Wire must not touch iron where the coils turn round the front of our motor's stator. Design the piece that prevents it and holds the coils in shape. Heights are from the stack's front face, radii from the shaft's axis.

- Eight poles, 45 degrees apart, with necks 6 mm wide running from 21 mm out to slot floors at 26.5. Inside 21 mm each neck widens into a shoe that spans 37.5 degrees, with its face at 18.5 mm and tips 1.7 mm thick.
- A 0.25 mm film lines each slot and stands 0.9 mm out of the stack. Leave no bare iron beside it.
- Each coil has 23 turns of 0.8 mm wire in five layers at 0.9 pitch, wound in place by needle under tension.
- The metal end cap over it: floor at 7.7 mm, outer wall an octagon 27.6 mm from axis to flat at 6.1 mm height, then sloping in at 45 degrees to the floor. Its central boss has a radius of 19.05 mm.

Windings are driven at 48 V and may reach 100 °C. 20,000 a year.

Eight coil formers in one ring, at this volume and 100 °C, make an injection moulding. I use flame-retardant PBT with 30% glass, stiff enough for winding tension.

The ring stands on 1.1 mm pads, which clear the film's 0.9 mm ends. Over each pole runs an arm 6.6 mm wide, 0.3 past the neck on both sides, so it covers the film's thickness and leaves no bare edge. Its top is rounded so the first layer doesn't bend over a corner.

Inner flanges start at radius 19.4, clear of the boss, and rise to 6.4 mm, 1.3 short of the cap's floor. Each spans 33 of its 45 degrees and leaves the needle a way between. The outer wall, about 1 mm thick, joins all eight. It stops at 5.6 mm, because at 6.4 it would all but touch the cap's sloping corner; that still tops the fourth layer at 5.3. Eight lugs reach 2.5 mm into the slots' corners and locate the ring.

The model, in build123d:

```python
"""Front insulator."""

from math import cos, pi, radians, sin, tan
from build123d import *

ROOM_R = 3
POLES = 8
BORE = 37
YOKE = 26.5  # axis to the slots' floors
NECK = 6
NECK_FOOT = 21  # axis to where the neck widens into the shoe
SHOE_TIP = 1.7
SLOT_R = 0.8
POLE_TEETH = 6
POLE_PITCH = 7  # degrees
POLE_TOOTH = 2.5  # degrees
LINER = 0.25  # folded polyester film
LINER_OVER = 0.9  # stands out of each end of the stack, under the insulator
LINING = LINER + 0.05  # the insulators overhang the iron by this
PAD = LINER_OVER + 0.2  # an insulator stands on a pad on each pole
CROWN = 0.7  # rounded top of an insulator's arm
BOBBIN_H = 6.4
FRONT_BOBBIN_WALL_H = 5.6  # the front insulator's outer wall stops short of the cap's cove
BOBBIN_WALL = 1.1
BOBBIN_IN = 19.4  # radius inside the coil flanges
BOBBIN_DRAFT = 0.6
FLANGE_SPAN = 33  # degrees
LUG_R = 1.8  # lugs in the slots' corners locate the insulator
LUG_DEPTH = 2.5


def polar(radius, angle):
    return radius * cos(radians(angle)), radius * sin(radians(angle))


def turned(point, angle):
    c, s = polar(1, angle)
    return point[0] * c - point[1] * s, point[0] * s + point[1] * c


def rise(run, angle):
    return run * tan(radians(angle))


POLE_ANGLE = 360 / POLES
SHOE_ANGLE = ((POLE_TEETH - 1) * POLE_PITCH + POLE_TOOTH) / 2


def octagon(apothem, radius):
    with BuildSketch() as shape:
        RegularPolygon(apothem, POLES, major_radius=False, rotation=POLE_ANGLE / 2)
        fillet(shape.vertices(), radius)
    return shape.sketch


def slot_corners(lip=None):
    """One winding slot, from the tip of the top pole's shoe (or from lip along its back) round to the next pole's."""
    tip, foot = Vector(polar(BORE / 2 + SHOE_TIP, 90 + SHOE_ANGLE)), Vector(-NECK / 2, NECK_FOOT)
    if lip:
        tip = foot + (tip - foot).normalized() * lip
    half = [(tip.X, tip.Y), (foot.X, foot.Y), (foot.X, YOKE)]
    apex = polar(YOKE / cos(pi / POLES), 90 + POLE_ANGLE / 2)
    return half + [apex] + [turned((-x, y), POLE_ANGLE) for x, y in half[::-1]]


def slot():
    corners = slot_corners()
    mouth = [polar(BORE / 2 - 1, 90 + a) for a in (POLE_ANGLE - SHOE_ANGLE, SHOE_ANGLE)]
    with BuildSketch() as shape:
        Polygon(*mouth[::-1], *corners[::-1], align=None)
        fillet([v for v in shape.vertices() if Vector(v).length > NECK_FOOT], SLOT_R)
    return shape.sketch


def lined_slot():
    with BuildSketch() as shape:
        add(slot())
        offset(amount=-LINING, kind=Kind.INTERSECTION)
    return shape.sketch


def lug():
    with BuildSketch() as shape:
        with Locations(polar((YOKE - LINING) / cos(pi / POLES), 90 + POLE_ANGLE / 2)):
            Circle(LUG_R)
        add(lined_slot(), mode=Mode.INTERSECT)
    return shape.sketch


wall_top = FRONT_BOBBIN_WALL_H

inside, high, wall = YOKE - LINING, BOBBIN_H - PAD, wall_top - PAD
with BuildPart() as ring:
    extrude(Plane.XY.offset(PAD) * octagon(inside + BOBBIN_WALL, ROOM_R), wall, taper=BOBBIN_DRAFT)
    room = Plane.XY.offset(wall_top) * octagon(inside + rise(wall, BOBBIN_DRAFT) + 0.02, SLOT_R)
    extrude(room, -wall, taper=BOBBIN_DRAFT, mode=Mode.SUBTRACT)
    with BuildSketch(Plane.XY.offset(-LUG_DEPTH)):
        with PolarLocations(0, POLES):
            add(lug())
    extrude(amount=LUG_DEPTH + PAD)
    with BuildSketch(Plane.XY.offset(PAD)):
        with PolarLocations(inside / cos(pi / POLES), POLES, start_angle=POLE_ANGLE / 2):
            Circle(LUG_R)
        add(octagon(inside + BOBBIN_WALL / 2, ROOM_R), mode=Mode.INTERSECT)
    extrude(amount=BOBBIN_WALL)
    with BuildPart(mode=Mode.PRIVATE) as bobbin:
        with BuildSketch():
            side = [*slot_corners()[:2], (-NECK / 2, inside + BOBBIN_WALL)]
            Polygon((0, 0), *[(-x, y) for x, y in side], *side[::-1], align=None)
            Circle(BOBBIN_IN, mode=Mode.SUBTRACT)
        extrude(amount=PAD)
        with BuildSketch(Plane.XZ.offset(-inside - BOBBIN_WALL / 2)):
            with Locations((0, PAD)):
                SlotOverall(NECK + 2 * LINING, 2 * CROWN)
                Rectangle(2 * NECK, 2 * CROWN, align=(Align.CENTER, Align.MAX), mode=Mode.SUBTRACT)
        extrude(amount=inside - BOBBIN_IN - 0.1)
        with BuildSketch(Plane.XY.offset(PAD)):
            Circle(BOBBIN_IN + BOBBIN_WALL)
            Circle(BOBBIN_IN, mode=Mode.SUBTRACT)
            Polygon((0, 0), polar(YOKE, 90 - FLANGE_SPAN / 2), polar(YOKE, 90 + FLANGE_SPAN / 2), align=None, mode=Mode.INTERSECT)
        extrude(amount=high, taper=BOBBIN_DRAFT)
    with PolarLocations(0, POLES):
        add(bobbin.part)

result = ring.part
```
